This gear turns the drive of a small robot through a right angle. It runs on a 2 mm steel pin. Heights are from the gearbox's inner face.

The housing supports it at 5.45 mm, also under the mesh. The motor's acetal pinion has 8 teeth, module 0.5, profile shift +0.3 and a tip diameter of 5.1 mm. Its axis crosses the pin's at 9.4 mm, and it covers radii from 5.45 to 9.95 mm. We need 3.25:1 there.

The gear then drives an acetal wheel at 4:1: 36 teeth, module 0.5, shift −0.3, from 8.2 to 10.2 mm high, on an axis 11.15 mm away. A boss 7.6 mm across surrounds that axis up to 8.05 mm. The next gear on the pin starts at 12.6 mm.

The motor stalls at 2.3 mN m and runs at up to 8,300 rpm, in grease. We use 3,000 a year.

The ratios fix the teeth: 8 × 3.25 = 26 on the face and 36/4 = 9 on the pinion. Both neighbours are acetal, so this one is nylon, moulded in one piece.

At module 0.5 the face teeth belong at a radius of 6.5 mm. They run only from 6.2 to 7.1 mm, because their spacing grows with the radius and soon leaves the motor pinion's pitch. The boss limits the disc too: at 14.3 mm across, it passes with about 0.2 mm to spare. The teeth rise to 7.8 mm, 0.4 mm past the motor pinion's pitch line.

Nine teeth would be thin at the root, so they have a shift of +0.3. That leaves 0.65 mm of wall over the 2.15 mm bore. At stall they carry 2.3 × 3.25/2.25 = 3.3 N. A hub up to 12.45 mm keeps the next gear at its height with 0.15 mm of play.

The model, in CadQuery:

```python
"""Crown gear."""

import math
import cadquery as cq

LEAD_IN = 0.3
PIN_D = 2
MODULE, PRESSURE_ANGLE, DEDENDUM, TOOTH_THINNING, END_PLAY = 0.5, 20, 1.35, 0.08, 0.15
PIN_PLAY = 0.15
CROWN_TEETH = 26
STAGES = [(9, 36, 0.3), (17, 28, 0.2), (14, 31, 0.2)]  # pinion, wheel, profile shift
CROWN_Z, CROWN_ROOT, CROWN_TIP, CROWN_R, CROWN_TOOTH = 5.5, 6.7, 7.8, (6.2, 7.1), (1.1, 0.29)
CROWN_PINION_TOP, CROWN_HUB = 10.6, 3.4
SMALL_Z = (12.6, 14.3, 17.15)


def polar(r, angle):
    return r * math.cos(math.radians(angle)), r * math.sin(math.radians(angle))


def teeth(plane, count, shift, first, addendum=1.0):
    """An involute wheel with one tooth at the angle first."""
    alpha, pitch_r = math.radians(PRESSURE_ANGLE), MODULE * count / 2
    base, tip, root = pitch_r * math.cos(alpha), pitch_r + MODULE * (addendum + shift), pitch_r - MODULE * (DEDENDUM - shift)
    thickness = MODULE * (math.pi / 2 + 2 * shift * math.tan(alpha)) - TOOTH_THINNING
    middle = (base + tip) / 2

    def flank(r, k, side):
        roll = math.acos(min(1, base / r))
        half = thickness / 2 / pitch_r + math.tan(alpha) - alpha - math.tan(roll) + roll
        return polar(r, first + 360 * k / count + side * math.degrees(half))

    outline = plane.moveTo(*flank(root, -1, 1))
    for k in range(count):
        outline = (
            outline.lineTo(*flank(root, k, -1))
            .lineTo(*flank(base, k, -1))
            .threePointArc(flank(middle, k, -1), flank(tip, k, -1))
            .lineTo(*flank(tip, k, 1))
            .threePointArc(flank(middle, k, 1), flank(base, k, 1))
            .lineTo(*flank(root, k, 1))
        )
    return outline.close()


count, _, shift = STAGES[0]
gear = cq.Workplane("XY", origin=(0, 0, CROWN_Z)).circle(CROWN_R[1] + 0.05).extrude(CROWN_ROOT - CROWN_Z)

root, tip = (width / 2 for width in CROWN_TOOTH)
face_tooth = (
    cq.Workplane("YZ", origin=(CROWN_R[0], 0, 0))
    .polyline([(-root, CROWN_ROOT), (root, CROWN_ROOT), (tip, CROWN_TIP), (-tip, CROWN_TIP)])
    .close()
    .extrude(CROWN_R[1] - CROWN_R[0])
)
for i in range(CROWN_TEETH):
    gear = gear.union(face_tooth.rotate((0, 0, 0), (0, 0, 1), 360 * i / CROWN_TEETH))

pinion = teeth(cq.Workplane("XY", origin=(0, 0, CROWN_ROOT)), count, shift, 180 / count, 0.85).extrude(
    CROWN_PINION_TOP - CROWN_ROOT
)
hub = (
    cq.Workplane("XY", origin=(0, 0, CROWN_PINION_TOP))
    .circle(CROWN_HUB / 2)
    .extrude(SMALL_Z[0] - END_PLAY - CROWN_PINION_TOP)
)

result = (
    gear.union(pinion)
    .union(hub)
    .faces(">Z")
    .workplane(origin=(0, 0, 0))
    .hole(PIN_D + PIN_PLAY)
    .faces("<Z")
    .edges(cq.selectors.RadiusNthSelector(0))
    .chamfer(LEAD_IN)
)
```
